- Bears the cables that run in under a robot's base and turn up into its hollow swing axis, and keeps them off the shop floor.
- Datum: swing axis and floor level; x forward, millimetres.
- Two machined seats in the base's underside face down, 4.5 above the floor: x = −351 to about −320 and x = 182 to 201, each 122 wide. Between them the base is hollow.
- M5 threads in the seats at x = −342 and x = 192, y = ±40: 10 deep in the front seat, and right through the rear one, where the floor under the cables is 8.5 thick.
- The cables come in from the rear along y = 0 and bend upward between x = −150 and 0. They twist with the swing, and may spread to 130 either side there.
- Nothing may stand below floor level, because the base is bolted flat.
- Cable weight: about 30 N. Damp and sawdust get in.
- One for each robot, 300 robots a year.

Only 4.5 mm lies between seat and floor, which rules out ribs or folded edges below. A flat plate of 4 mm aluminium fits with 0.5 mm to spare. It is laser-cut, resists the damp without paint, and needs no bending.

The ends are 120 mm wide to suit the seats. In the middle the plate widens to 300 mm over a length of 240 mm, from x = −195 to 45, so cables that spread as they twist still lie on it. Slanting edges with 10 mm corner radii join the two widths and leave nothing sharp to catch a jacket.

Four M5 screws hold it from below. Their holes are countersunk, since any raised head would meet the floor; an M5 × 12 screw leaves 8 mm in the base. The plate hangs from its screws, so the free span is the 534 mm between them. Over that, 30 N makes it sag about 0.3 mm if the screws hold its ends flat, and would make it sag 0.9 mm if the ends could tilt. Should it sag the full 0.5 mm, the floor simply takes the load.

The part in CadQuery (millimetres):

```python
"""Cable tray. Bears the cables that hang in axis 1, and keeps them off the floor.

Drawn upside down about its own middle, which lies at x = -75 from the swing axis: z = 0 is the face that meets the seats, z = 4 the underside with the countersinks.
"""

import cadquery as cq

CLEARANCE = {3: 3.4, 4: 4.5, 5: 5.5, 6: 6.6, 8: 9, 10: 11, 12: 13.5, 16: 17.5}
TRAY = dict(size=(550, 120), belly=(120, 150), thick=4, screws=(267, 40))  # under the cables' bend below axis 1

(end, neck), (belly, wide) = (size / 2 for size in TRAY["size"]), TRAY["belly"]
edge = [(end, neck), (end - 50, neck), (belly, wide), (-belly, wide), (50 - end, neck), (-end, neck)]
screw_x, screw_y = TRAY["screws"]

result = (
    cq.Workplane("XY")
    .polyline([(side * x, side * y) for side in (1, -1) for x, y in edge])
    .close()
    .extrude(TRAY["thick"])
    .edges("|Z")
    .fillet(10)
    # tray screws
    .faces(">Z")
    .workplane(origin=(0, 0, TRAY["thick"]))
    .rarray(2 * screw_x, 2 * screw_y, 2, 2)
    .cskHole(CLEARANCE[5], 11.2, 90)
)
```
